Please design the rear lid for the three large servo motors of a welding robot. It covers the brake, the resolver and the backs of the plug sockets, and comes off when a fitter works on them.

The datum is the motor's shaft axis on its flat rear face. The rim's outline is a 104 mm circle joined by tangents to a 48 mm circle, 80 mm to one side. The motor has three M3 threads, 9 mm deep: two at radius 46, 120 degrees either side of the line to the small circle, and one on that line, 97 mm out. The shaft ends 4 mm inside the face.

No load beyond knocks and handling. Spatter and grinding dust fall on it. Nothing limits the height behind the motor. 3,000 a year.

The lid follows the motor's pear-shaped rim, so there is no ledge for dust. Since the shaft ends inside the motor, the inner side can be one flat face, and that is the only face to be milled.

I cast it in A356 aluminium in sand. At 3,000 a year a pattern is cheap, and the outline, its 1.5 degree draft and the rounded outer edge come without machining. The plate is 6 mm thick, enough to sink the heads of M3 countersunk screws, so no screw head stands proud to catch on hoses. With 12 mm screws, about 6 mm of thread enters the motor.

A low round boss, 3 mm high, stands over the shaft's end. The lid is painted.

The model, in FreeCAD:

```python
"""Large motor lid."""

import math
import FreeCAD as App
import Part
from FreeCAD import Vector

CENTRE = [(0, 0)]
STOCK = 3                     # usual machining allowance on castings; this lid's blank has 2 mm
DRAFT = 1.5
CLEAR = {3: 3.4}


def polar(radius, angle, about=(0, 0)):
    return about[0] + radius * math.cos(math.radians(angle)), about[1] + radius * math.sin(math.radians(angle))


def discs(spots, radius):
    """An outline is the band round some discs (x, y, radius)."""
    return [(x, y, radius) for x, y in spots]


def grown(outline, by):
    return [(x, y, r + by) for x, y, r in outline]


CAP, EAR, EAR_AT = 52, 24, 80
LID = 6


def band(outline, z):
    """The wire round an outline's discs: arcs and their common tangents."""
    if len(outline) == 1:
        x, y, r = outline[0]
        return Part.Wire([Part.Circle(Vector(x, y, z), Vector(0, 0, 1), r).toShape()])
    a, b = outline            # two discs along x
    normal = math.degrees(math.acos((a[2] - b[2]) / (b[0] - a[0])))
    a1, a2, a3 = [Vector(*polar(a[2], angle, a), z) for angle in (normal, 180, -normal)]
    b1, b2, b3 = [Vector(*polar(b[2], angle, b), z) for angle in (-normal, 0, normal)]
    return Part.Wire([
        Part.Arc(a1, a2, a3).toShape(),
        Part.LineSegment(a3, b1).toShape(),
        Part.Arc(b1, b2, b3).toShape(),
        Part.LineSegment(b3, a1).toShape(),
    ])


def boss(outline, z0, z1, edge, draft=DRAFT):
    """A cast boss or hollow: the outline at z0, drawn in toward z1."""
    top = grown(outline, -abs(z1 - z0) * math.tan(math.radians(draft)))
    solid = Part.makeLoft([band(outline, z0), band(top, z1)], True, True)
    rim = [e for e in solid.Edges if abs(e.CenterOfMass.z - z1) < 1e-4]
    return solid.makeFillet(edge, rim)


def sunk(spot, d, z0, z1):
    """A countersunk clearance hole from z0 down to z1."""
    head, shank = 1.14 * d, CLEAR[d] / 2
    neck = z0 - (head - shank)
    cone = Part.makeCone(shank, head, z0 - neck, Vector(*spot, neck))
    return cone.fuse(Part.makeCylinder(shank, neck - z1, Vector(*spot, z1)))


motor_cap = [(0, 0, CAP), (EAR_AT, 0, EAR)]
lid_screws = [polar(CAP - 6, 120), polar(CAP - 6, 240), (EAR_AT + EAR - 7, 0)]

blank = boss(motor_cap, -2, LID, 1.5)
blank = blank.fuse(boss(discs(CENTRE, 27), LID - 1, LID + 3, 1.5, draft=15)).removeSplitter()

faced = Part.Face(band(grown(motor_cap, 2), -(STOCK + 1))).extrude(Vector(0, 0, STOCK + 1))
part = blank.cut(faced)
for spot in lid_screws:
    part = part.cut(sunk(spot, 3, LID, -1))

result = part
Part.show(result)
```
